Power enters a robot through two flat contacts, which plug into a slide-on tool battery. Design one piece that serves as both; 600 a year.

- It stands in a slot, 1.4 by 10.6 mm, in a plastic floor 7.5 mm thick. At the floor's underside the slot widens toward the screw, to 2.5 mm from the contact's middle and 2 mm high, as room for a bend. It is put in and screwed from below with one M3 screw, which also holds a ring terminal. The screw's axis is 6 mm to one side of the contact.
- The battery slides along the contact's width. Its slot is 1.6 mm wide and 10 mm high. Sprung jaws inside grip a thickness of 0.8 mm, over 4 mm of travel.
- The two contacts face each other, so each enters the battery by the opposite edge.
- When home, the battery rests 0.3 mm above the floor.
- The current peaks at about 6 A, ahead of a 7.5 A fuse.
- It is plugged in daily, in damp air.

The jaws fix the thickness at 0.8 mm. Phosphor bronze is springy enough to survive a crooked push and conducts well enough. At 10 mm wide it carries 6 A through 8 mm², under 1 A/mm², and covers the jaws with room for where the battery stops.

It is laser-cut and folded once into an L. The upright rises 16.5 mm: 7.5 through the floor and 9 above it, so 8.7 mm enters the 10 mm slot. The foot reaches 10 mm to the side, with a 3.2 mm hole for the screw. The inside bend radius is two thicknesses, to keep the bronze from cracking.

Above the floor both upright edges are ground to a 15 degree bevel that leaves a 0.3 mm land, so the jaws open without being scraped. Both need it because the piece is turned round for the other side. The top corners are clipped by 2 mm. Tin keeps the contact clean in damp air.

CAD program (OpenSCAD, mm):

```openscad
// Blade.
// Battery contact: its foot is screwed under the dock's floor

$fn = 96;
eps = 0.01;

SIDES = [-1, 1];
close_m3 = 3.2;
dock_floor_t = 7.5;
blade_w = 10;
blade_t = 0.8;
blade_h = 9;
blade_foot = 10;
blade_screw = 6;
blade_bend_r = 2 * blade_t;
blade_clip = 2;
blade_land = 0.3;  // the edges that meet the pack
blade_bevel = 15;

top = dock_floor_t + blade_h;

function arc(c, r, from, to, n = $fn / 4) =
    [for (i = [0 : n]) let (a = from + (to - from) * i / n) c + r * [cos(a), sin(a)]];

module section() {
    bend = [-blade_t / 2 - blade_bend_r, blade_bend_r];
    polygon(concat(
        [[-blade_foot, -blade_t]],
        arc(bend, blade_bend_r + blade_t, -90, 0),
        [[blade_t / 2, top], [-blade_t / 2, top]],
        arc(bend, blade_bend_r, 0, -90),
        [[-blade_foot, 0]]
    ));
}

// Clips a top corner of the blade
module clip(b) {
    rotate([90, 0, 90])
        linear_extrude(2 * blade_t, center = true)
            polygon([
                [b * (blade_w / 2 - blade_clip - eps), top + eps],
                [b * (blade_w / 2 + eps), top - blade_clip - eps],
                [b * (blade_w / 2 + eps), top + eps]
            ]);
}

// Thins an upright edge down to its land
module bevel(a, b) {
    translate([0, 0, dock_floor_t])
        linear_extrude(blade_h + eps)
            polygon([
                [a * (blade_land / 2 - eps * tan(blade_bevel)), b * (blade_w / 2 + eps)],
                [a * blade_t, b * (blade_w / 2 + eps)],
                [a * blade_t, b * (blade_w / 2 - (blade_t - blade_land / 2) / tan(blade_bevel))]
            ]);
}

module blade() {
    difference() {
        rotate([90, 0, 0])
            linear_extrude(blade_w, center = true)
                section();
        for (b = SIDES) {
            clip(b);
            for (a = SIDES)
                bevel(a, b);
        }
        translate([-blade_screw, 0, -blade_t - eps])
            cylinder(d = close_m3, h = blade_t + 2 * eps);
    }
}

blade();
```
